Each track of a small robot turns round a front idler. This axle carries it; two are needed a year.

Distances in mm from the robot's middle:

- Two eye bolts hold the axle at 20 and 190. Their eyes are bored for 16 mm and are 19 wide. They also tension the track, so the axle must pass through them and come out again.
- The opposite side's axle lies in line, so this one must end short of the middle.
- The idler's middle is at 267.5. It runs on two bearings of 12 mm bore whose outer faces are 35 apart. Their inner rings stand still and need 0.2 of end play.
- The axle must not creep sideways through the eyes.
- Load: up to 3.7 kN rearward on the idler, when one track catches a door frame at full speed.
- Wet and gritty.

The idler overhangs the outer eye by 77.5 mm, and the eyes allow only 16 mm of shaft. At 3.7 kN the bending there is 287 N m, and 287,000 / 402 mm³ gives 713 MPa. Plain carbon steel would bend. Quenched and tempered 42CrMo4 bar of this size yields at about 900 MPa, so I turn the axle from that and need no heat treatment afterwards.

The full 16 mm runs from 4 mm off the robot's middle to a shoulder at 250 mm. Beyond it a journal of 11.99 mm, 35.2 mm long, takes both bearings with their 0.2 mm of play. A relief groove and an M8 end for washer and nut follow.

Two circlip grooves, 15.2 mm across, sit on either side of the inner eye and fix the axle sideways. The bending is small there, so the notches do no harm; at the outer eye they would.

The model, in build123d:

```python
"""Front axle."""

import math
from build123d import *

def tan(a): return math.tan(math.radians(a))


CENTRE_HOLE = 2.5
TRACK_X = 267.5
BEARING_SPAN = 35
JOURNAL = 11.99
END_PLAY = 0.2
AXLE_TAIL = 13
FRONT_AXLE_D = 16
FRONT_AXLE_END = 4
EYE_X = (20, 190)
EYE_WIDTH = 19
AXLE_RELIEF = (6.2, 2.5)
SHOULDER_X, JOURNAL_LENGTH = TRACK_X - BEARING_SPAN / 2, BEARING_SPAN + END_PLAY
CIRCLIP_GROOVE = (15.2, 1.1)  # DIN 471
CIRCLIP_X = (EYE_X[0] - EYE_WIDTH / 2 - CIRCLIP_GROOVE[1], EYE_X[0] + EYE_WIDTH / 2)


def half_section(*points):
    """Half the section (radius, z) of a round piece."""
    with BuildSketch(Plane.XZ) as sketch:
        with BuildLine():
            Polyline(*points, close=True)
        make_face()
    return sketch.sketch


def centred(z, way=1):
    """The 60 degree centre hole in the end of a shaft at z that looks that way."""
    return [(CENTRE_HOLE * tan(30), z), (0, z - way * CENTRE_HOLE)][::way]


def journal(z):
    """The seat of two 6201 bearings from the shoulder at z, and an M8 end behind its relief."""
    end, (neck, width) = z + JOURNAL_LENGTH, AXLE_RELIEF
    return [(JOURNAL / 2, z), (JOURNAL / 2, end - 0.4), (JOURNAL / 2 - 0.4, end), (neck / 2, end), (neck / 2, end + width), (4, end + width), (4, end + AXLE_TAIL - 1), (3, end + AXLE_TAIL), *centred(end + AXLE_TAIL)]


r, (neck, width) = FRONT_AXLE_D / 2, CIRCLIP_GROOVE
grooves = [p for z in CIRCLIP_X for p in ((r, z), (neck / 2, z), (neck / 2, z + width), (r, z + width))]
with BuildPart() as axle:
    revolve(half_section((0, FRONT_AXLE_END), (r - 1, FRONT_AXLE_END), (r, FRONT_AXLE_END + 1), *grooves, (r, SHOULDER_X), *journal(SHOULDER_X)))

result = axle.part
```
